This part closes the underside of a box-section cross beam in a tracked chassis. Once the beam is welded shut, the deck's screws can be reached only through this part.
- Datum: x from the cross beam's middle, y from the chassis's middle, z from the floor, in mm.
- It fits between two webs, 110 apart. Their lower edge is flat at z 302 out to y ±372, then runs straight to y ±527, z 221, where the side beams' tops begin.
- An equipment box of 115 kg hangs from two such cross beams. Its M8 screws come from below at x ±30, y ±350.
- The deck's M10 cap screws, with 16 mm heads, are fitted from below at x 0, y ±100 and ±300.
- Bending of the cross beam puts about 25 kN along the part.
- Quantity: 200 a year.

The webs set width and profile: a strip 110 mm wide with one bend of about 28° at each side. It is laser-cut and folded from 5 mm S235.

Mild steel is enough. Across a hole for a deck screw, the narrowest section, 86 × 5 mm remains, so 25 kN gives about 58 MPa.

The box's screws need threads that cannot be lost and need no holding from inside. The four 9 mm holes therefore take M8 weld nuts on the upper face, fitted before the beam is closed. At y 350 they stay on the flat, clear of the bend.

The deck's screws must pass right through the strip, so their holes are 24 mm. That lets a 16 mm head and its key through with 4 mm to spare all round. The ends run down to the side beams, where they can be welded.

CAD program (CadQuery, mm):

```python
"""Arch strap. Closes a cross beam below. The box hangs from nuts welded over its small holes; the large ones let the deck's screws and their key through."""

import math

import cadquery as cq

SIDES = (-1, 1)
PLATE = 5
CLEAR = {3: 3.4, 4: 4.5, 5: 5.5, 6: 6.6, 8: 9, 10: 11, 16: 17}  # clearance holes
DECK_SCREW_Y = (-300, -100, 100, 300)
BEAM_TOP = 221
CROSS_X = 438
CROSS_W = 120
ARCH_Z = 302
ARCH = [(372, ARCH_Z), (527, BEAM_TOP)]
BOX_SCREWS = [(s * (CROSS_X + d), t * 350) for s in SIDES for d in (-30, 30) for t in SIDES]


def mirrored(half):
    """The corners of a half, followed by their mirror images across the second axis."""
    return [*half, *[(-c[0], *c[1:]) for c in reversed(half)]]


STRAP_NUTS = [(x - CROSS_X, y) for x, y in BOX_SCREWS if x > 0]

(bend_y, bend_z), (end_y, end_z) = ARCH
slope = math.atan2(bend_z - end_z, end_y - bend_y)
half_section = [
    (bend_y, bend_z),
    (end_y, end_z),
    (end_y + PLATE * math.sin(slope), end_z + PLATE * math.cos(slope)),
    (bend_y + PLATE * math.tan(slope / 2), bend_z + PLATE),
]

strap = (
    cq.Workplane("YZ")
    .polyline(mirrored(half_section))
    .close()
    .extrude(CROSS_W / 2 - PLATE, both=True)
)

# inner, then outer radii of the bends
strap = strap.edges("|X").edges(">>Z[-2]").fillet(PLATE)
strap = strap.edges("|X").edges(">Z").fillet(2 * PLATE)

strap = (
    strap.faces(">Z")
    .workplane(origin=(0, 0, 0))
    .pushPoints([(0, y) for y in DECK_SCREW_Y])
    .hole(24)
    .faces(">Z")
    .workplane(origin=(0, 0, 0))
    .pushPoints(STRAP_NUTS)
    .hole(CLEAR[8])
)

result = strap
```
